Two bundles of hydraulic hose, the left about 85 mm across and the right about 60, run along a drill rig's boom in an open sheet duct. Where the duct ends they spread outward and turn down. Something must carry them over that end and stop them from sliding off sideways.

- Duct: 196 wide, 3 mm sheet with a flat underside, open at its front end.
- The bundles are 45 to each side of the duct's middle 90 mm before its end, and 70 to each side 60 mm beyond it. At 155 mm beyond it they are 150 to each side and about 75 lower.
- Weight to carry: about 150 N.
- Boom movement shakes the hoses; they must not hang on the duct's thin cut end alone.
- One per machine, 20 a year.

The load is small: 150 N, 90 mm beyond the duct, bends a plate 196 wide and 8 thick with about 6 MPa. So a flat piece of S355, cut and painted, is enough for the weight, and it is welded under the duct.

A tab reaches 70 back under the duct's floor for the weld. The plate goes on 32 past the duct's end, so the hoses lean on a thick edge and not only on the 3 mm sheet. Two horns, 21 wide at the tip, reach 58 further. The left horn stands 165 from the middle at its tip, the right one 268. The outer rear corners have a radius of 12.

The horns can't keep the bundles from sliding off sideways: they lie flat in the plate, below the hoses, and end before the bundles come down to its level. Two upright round bars of S355, 16 thick and 80 high, do that. They are welded on the plate's top, 125 to each side of the duct's middle and 16 past the duct's end. There the bundles lie about 63 from the middle, so the left one has about 12 of room to its bar and the right one about 24. Even all 150 N, pushing sideways at the top of one bar, would bend it with only 30 MPa.

A sharp front edge would chafe the shaking hoses, so its upper corner is rounded to a radius of 4, and so are the tops of the bars. The rounding leaves 4 of flat plate in front of each bar for its weld.

The model, in CadQuery:

```python
"""Hose saddle. x = 0 is the duct's middle, y = 790 its front end, and z = 8, the plate's top, its underside."""

from math import acos, atan2, cos, hypot, sin
import cadquery as cq


def touch(disc, point, side):
    """Where the line from a point touches disc (x, y, r); side is 1 on the way to the disc, -1 on the way from it."""
    x, y, r = disc
    dx, dy = point[0] - x, point[1] - y
    a = atan2(dy, dx) + side * acos(r / hypot(dx, dy))
    return (x + r * cos(a), y + r * sin(a))


t = 8
right, left = (275, 790, 12), (-170, 790, 12)

outline = (
    cq.Workplane("XY")
    .moveTo(-100, 720)
    .lineTo(130, 720)
    .lineTo(*touch(right, (130, 720), 1))
    .tangentArcPoint(touch(right, (289, 880), -1), relative=False)
    .lineTo(289, 880)
    .lineTo(268, 880)
    .lineTo(255, 822)
    .lineTo(-155, 822)
    .lineTo(-165, 880)
    .lineTo(-186, 880)
    .lineTo(*touch(left, (-186, 880), 1))
    .tangentArcPoint(touch(left, (-100, 720), -1), relative=False)
    .close()
)

# in (y, z): what a radius of 4 takes off, from horn to horn, where the hoses lean
front_corner = (
    cq.Workplane("YZ", origin=(-155, 0, 0))
    .moveTo(822, t - 5)
    .lineTo(823, t + 1)
    .lineTo(817, t)
    .lineTo(818, t)
    .tangentArcPoint((822, t - 4), relative=False)
    .close()
    .extrude(410)
)

# upright bars, which keep the bundles from sliding off sideways
bars = (
    cq.Workplane("XY", origin=(0, 0, t))
    .pushPoints([(x, 806) for x in (-125, 125)])
    .circle(16 / 2)
    .extrude(80)
)

flat = outline.extrude(t).cut(front_corner).union(bars)
flat = flat.faces(">Z").edges().fillet(4)  # the bars' tops

result = flat
```
